Fixed vane rows stand between the spinning blade rows of a turbomolecular pump. The rotor is one piece, so each fixed row comes as two halves that slide in from the sides. Design the half for the eight lowest rows. Heights are above its rim's underside.

- Rotor: 48,000 rpm, clockwise seen from the inlet above. Blades at 20°, upper edge leading, from 108 to 136 mm across; drum 84 mm.
- The blade row below ends at -1 mm; the one above starts at 3.5 mm. Keep 1 mm clear of all rotor faces.
- The rim is pinched between spacer rings of 138 mm bore, inside a skirt of 144 mm bore.
- Gas must not fly straight back through the 1 mm gap round the blade tips.
- A sudden air inrush presses down with 77 mbar; the half must not yield.
- Clean vacuum, no coating.
- 16 a pump, 9,600 a year.

At 28 vanes a half, a year's supply has some 269,000 vanes, far too many to mill. I stamp each half from 0.6 mm sheet and bend the vanes up in the die. 5052-H32 forms without cracking.

Each vane hangs on a spoke and leans 24°, opposite to the rotor's blades. It rises to 2.2 mm, so the half slides in between the rotor rows and keeps more than 1 mm above it. The inner ring's 86 mm bore clears the drum by 1 mm.

The rim is 143.7 mm outside and 135 mm inside. It therefore reaches 0.5 mm in past the blade tips and covers the gap round them.

An inrush puts about 33 N on a half, or 1.2 N a spoke, acting some 11 mm from the rim. The spokes widen from 1.2 to 2.4 mm there, which holds the average stress near 95 MPa. Left at 1.2 mm they would reach about 185 MPa, almost the sheet's yield of 193.

The part in build123d (millimetres):

```python
"""Lower stator."""

from collections import namedtuple
from math import degrees, radians, tan
from build123d import *

EDGE = 0.5
Stage = namedtuple("Stage", "name drum root row_h blades angle thick stator_h vanes lean hub sheet neck")
LOW = Stage("Lower", 84, 108, 2.5, 48, 20, 0.6, 2.5, 28, 24, 108, 0.6, 2.4)
MID = Stage("Middle", 84, 92, 4.5, 36, 30, 0.9, 3.5, 24, 30, 92, 0.6, 2.4)
TOP = Stage("Upper", 58, 62, 8, 20, 35, 0.8, 6, 17, 35, 66, 1, 3)
ROW_GAP = 1
STATOR_D, SPOKE, GUSSET, SLIT, K_FACTOR = 143.7, 1.2, 12, 0.8, 0.38
RIM_BORE, RIM_SLIT = 135, 1.6  # the stators' rims reach in between the blade tips, so that no gas flies straight back past them


def vane_span(stage):
    return stage.hub / 2 + SLIT, RIM_BORE / 2 - RIM_SLIT


def spoke_outline(stage):
    """A spoke along X. Its back widens to the neck at the rim, where an inrush of air bends it most."""
    hub, rim, back = stage.hub / 2 - EDGE, RIM_BORE / 2 + EDGE, SPOKE / 2 - stage.neck
    return [(hub, -SPOKE / 2), (rim - GUSSET, -SPOKE / 2), (rim, back), (rim, SPOKE / 2), (hub, SPOKE / 2)]


def vane_sector(stage):
    """Degrees from a spoke to the anticlockwise end of its share of the ring; the vane is cut from this sector."""
    return 180 / stage.vanes - degrees((2 * stage.neck - SPOKE + SLIT) / RIM_BORE)


def vane_edge(stage, x):
    """How far the free edge of a flat vane lies from the middle of its spoke, x along the spoke."""
    return x * tan(radians(vane_sector(stage))) - SLIT / 2


def bend_allowance(stage):
    return radians(stage.lean) * (1 + K_FACTOR) * stage.sheet


def spoke_angles(stage):
    return [90 - vane_sector(stage) - 180 * k / stage.vanes for k in range(stage.vanes)]


def make_stator(stage):
    # Vanes are bent up from spokes, not twisted on necks, so that a half slides in over its spacer
    # A 1 bar inrush, 77 mbar a stage, sags a half by some 0.5, at 130 MPa
    inner, outer = vane_span(stage)
    hinge = Axis((0, SPOKE / 2, 2 * stage.sheet), (1, 0, 0))
    with BuildPart() as vane:
        with BuildSketch():
            Polygon((inner, SPOKE / 2), (outer, SPOKE / 2), *[(x, vane_edge(stage, x) - bend_allowance(stage)) for x in (outer, inner)], align=None)
        leaf = extrude(amount=stage.sheet, mode=Mode.PRIVATE)
        revolve(leaf.faces().sort_by(Axis.Y)[0], hinge, stage.lean)
        add(leaf.rotate(hinge, stage.lean))
    spokes = [Rot(Z=a) for a in spoke_angles(stage)]
    with BuildPart() as part:
        with BuildSketch():
            Circle(STATOR_D / 2)
            Circle(RIM_BORE / 2, mode=Mode.SUBTRACT)
            Circle(stage.hub / 2)
            with Locations(*spokes):
                Polygon(*spoke_outline(stage), align=None)
            Circle(stage.drum / 2 + ROW_GAP, mode=Mode.SUBTRACT)
            split(bisect_by=Plane.YZ)
        extrude(amount=stage.sheet)
        with Locations(*spokes):
            add(vane.part)
    return part.part


result = [make_stator(s) for s in (LOW, MID, TOP) if s == LOW][0]
```
